- The turning half of a two-passage air union, on the end of a spindle. Distances run back from the spindle's end face.
- Spindle: 29.96 mm across, standing 2 mm past a bearing whose inner ring must stay untouched. Four M3 threads on a 24.5 mm circle at 45°, 3 mm dowel at (0, −11.5). Air bores at (±5.5, 0), each inside a 6 × 1 O-ring.
- Housing cap round it: 36 mm bore as far as 6 mm, then 31 mm as far as 10.
- Union body: ball bearings of 17 mm bore from 11 to 15 and 15 mm bore from 42 to 46, with a 1.2 mm snap ring behind. Seals for a 16 mm shaft at 18.5, 28.8 and 39.1.
- The +x passage feeds the space between the first two seals, the −x passage the next.
- Bearings and seals go on from the free end.
- Up to 150 rev/min, two shifts, 8 bar, dry air. 40 a year.

Seals running for two shifts need a hard, smooth track that doesn't rust in use. I turn the rotor from 420 stainless, induction harden its journal and grind seats and tracks in one holding.

The journal steps from 17 to 16 to 15 mm toward the free end. Each bearing then reaches its seat without touching a seal track. A ramp of about 20° lifts the seals from 15 to 16 mm.

The passages are 3.5 mm bores at x = ±4.3, which open inside the O-rings. Each leaves by a 2.4 mm cross hole in a waist 15 mm across, so a seal passes over the hole without touching its edge. The metal outside the bore there is 1.45 mm.

The 34 mm flange centres on the spindle's end in a 30 mm recess. Its lip stops 0.4 mm short of the bearing, so the screws always close the flange on the O-rings. The screw heads clear the 18.6 mm shoulder by 0.2 mm.

CAD program (build123d, mm):

```python
"""Union rotor. The spindle's end face is at z = -80; the brief's distances run from there toward -Z, to the free end."""

import math
from build123d import *

CLEARANCE = {2: 2.2, 3: 3.4, 4: 4.5, 5: 5.5}
LEAD_IN = 0.5
REAR_BEARING = (30, 42, 7)  # 6806
UNION_BEARINGS = [(17, 23, 4), (15, 21, 4)]  # 6703 in front of the seals and 6702 behind them, so that neither touches a seal's track on its way to its seat
RING_WALL, UNION_RING_WALL = 2, 0.8  # of the bearings' rings
SHAFT_D, SHAFT_END = REAR_BEARING[0], -80
REAR_BEARING_Z = -78  # its rear face
ROTOR_D, ROTOR_END = 16, -129  # the seals' tracks: 52 HRC, ground to Ra 0.2, greased
ROTOR_FLANGE_D, ROTOR_FLANGE_BACK = SHAFT_D + 2 * RING_WALL, -85
ROTOR_SHOULDER_D = UNION_BEARINGS[0][0] + 2 * UNION_RING_WALL
ROTOR_LIP = REAR_BEARING_Z - 0.4  # clear of the bearing, so that the rotor always closes on its face seals
ROTOR_PCD = 24.5
ROTOR_DOWEL = (0, -11.5)
ROTOR_AIR_X, ROTOR_AIR = 4.3, 3.5
WAIST_D, WAIST_W = 15, 3.4  # the cross holes open in waists, under the seals' way in
UNION_SEATS = (-95, -122)  # floors of the bearing seats
UNION_SEALS = [-98.5 - 10.3 * k for k in range(3)]
CHAMBERS = [(a + b) / 2 for a, b in zip(UNION_SEALS, UNION_SEALS[1:])]  # between the seals: for the +x passage, for the -x passage
UNION_PORTS = [(-1, -103.5), (1, -116)]  # in the union body, side and z: for the +x passage, for the -x passage
PORT_HOLE = 2.4
CIRCLIP_Z = UNION_SEATS[1] - UNION_BEARINGS[1][2]
CIRCLIP_GROOVE = (14.4, 1.3)
SEAL_RAMP = 1.4  # a seal climbs 0.5 in this length, at 20 degrees
FRONT = (0, 0, 1)
RIGHT = (1, 0, 0)
LEFT = (-1, 0, 0)
UNDER_TOP = (Align.CENTER, Align.CENTER, Align.MAX)


def polar(radius, angle):
    return radius * math.cos(math.radians(angle)), radius * math.sin(math.radians(angle))


def at_z(points, z):
    return [(x, y, z) for x, y in points]


def facing(points, way):
    """Places on a face that looks along way."""
    return [Plane(point, z_dir=way).location for point in points]


ROTOR_SCREWS = [polar(ROTOR_PCD / 2, angle) for angle in range(45, 360, 90)]
ROTOR_BORES = [(-side * ROTOR_AIR_X, z) for (side, _), z in zip(UNION_PORTS, CHAMBERS)]


def holes(points, way, d, depth):
    """Plain holes, sunk into a face that looks along way."""
    with Locations(*facing(points, way)):
        Cylinder(d / 2, depth, align=UNDER_TOP, mode=Mode.SUBTRACT)


def contour(rows):
    """(diameter, z) corners of a turned face; a third number breaks that corner by a chamfer."""
    corners = []
    for k, (d, z, *size) in enumerate(rows):
        for other in (rows[k - 1], rows[(k + 1) % len(rows)]) if size else ():
            run = math.hypot((other[0] - d) / 2, other[1] - z)
            corners.append((d + (other[0] - d) * size[0] / run, z + (other[1] - z) * size[0] / run))
        if not size:
            corners.append((d, z))
    return corners


def half_section(rows):
    with BuildSketch(Plane.XZ) as section:
        Polygon(*[(d / 2, z) for d, z in contour(rows)], align=None)
    return section.sketch


def groove(inner, outer, z, width):
    """A ring groove, centred on z."""
    revolve(half_section([(inner, z - width / 2), (outer, z - width / 2), (outer, z + width / 2), (inner, z + width / 2)]), Axis.Z, mode=Mode.SUBTRACT)


(FRONT_SEAT_D, _, FRONT_SEAT_L), (REAR_SEAT_D, _, _) = UNION_BEARINGS
ROTOR_SHOULDER_Z, TRACK_START, TRACK_END = UNION_SEATS[0] + FRONT_SEAT_L, UNION_SEATS[0] - LEAD_IN, UNION_SEATS[1] + SEAL_RAMP
ROTOR_SECTION = [(0, SHAFT_END), (SHAFT_D, SHAFT_END), (SHAFT_D, ROTOR_LIP, 0.3), (ROTOR_FLANGE_D, ROTOR_LIP, 0.3),
                 (ROTOR_FLANGE_D, ROTOR_FLANGE_BACK, 0.3), (ROTOR_SHOULDER_D, ROTOR_FLANGE_BACK), (ROTOR_SHOULDER_D, ROTOR_SHOULDER_Z),
                 (FRONT_SEAT_D, ROTOR_SHOULDER_Z), (FRONT_SEAT_D, UNION_SEATS[0]), (ROTOR_D, TRACK_START), (ROTOR_D, TRACK_END),
                 (REAR_SEAT_D, UNION_SEATS[1]), (REAR_SEAT_D, ROTOR_END, LEAD_IN), (0, ROTOR_END)]


def waist(z):
    return [(ROTOR_D, z - WAIST_W / 2 - SEAL_RAMP), (WAIST_D, z - WAIST_W / 2), (WAIST_D, z + WAIST_W / 2), (ROTOR_D, z + WAIST_W / 2 + SEAL_RAMP)]


with BuildPart() as rotor:
    revolve(half_section(ROTOR_SECTION), Axis.Z)
    groove(CIRCLIP_GROOVE[0], REAR_SEAT_D, CIRCLIP_Z - CIRCLIP_GROOVE[1] / 2, CIRCLIP_GROOVE[1])
    for x, z in ROTOR_BORES:
        revolve(half_section(waist(z)), Axis.Z, mode=Mode.SUBTRACT)
        holes([(x, 0, SHAFT_END)], FRONT, ROTOR_AIR, SHAFT_END - z + PORT_HOLE)
        holes([(math.copysign(WAIST_D / 2, x), 0, z)], RIGHT if x > 0 else LEFT, PORT_HOLE, WAIST_D / 2 - ROTOR_AIR_X)
    holes(at_z(ROTOR_SCREWS, SHAFT_END), FRONT, CLEARANCE[3], SHAFT_END - ROTOR_FLANGE_BACK)
    holes(at_z([ROTOR_DOWEL], SHAFT_END), FRONT, 3, SHAFT_END - ROTOR_FLANGE_BACK)

result = rotor.part
```
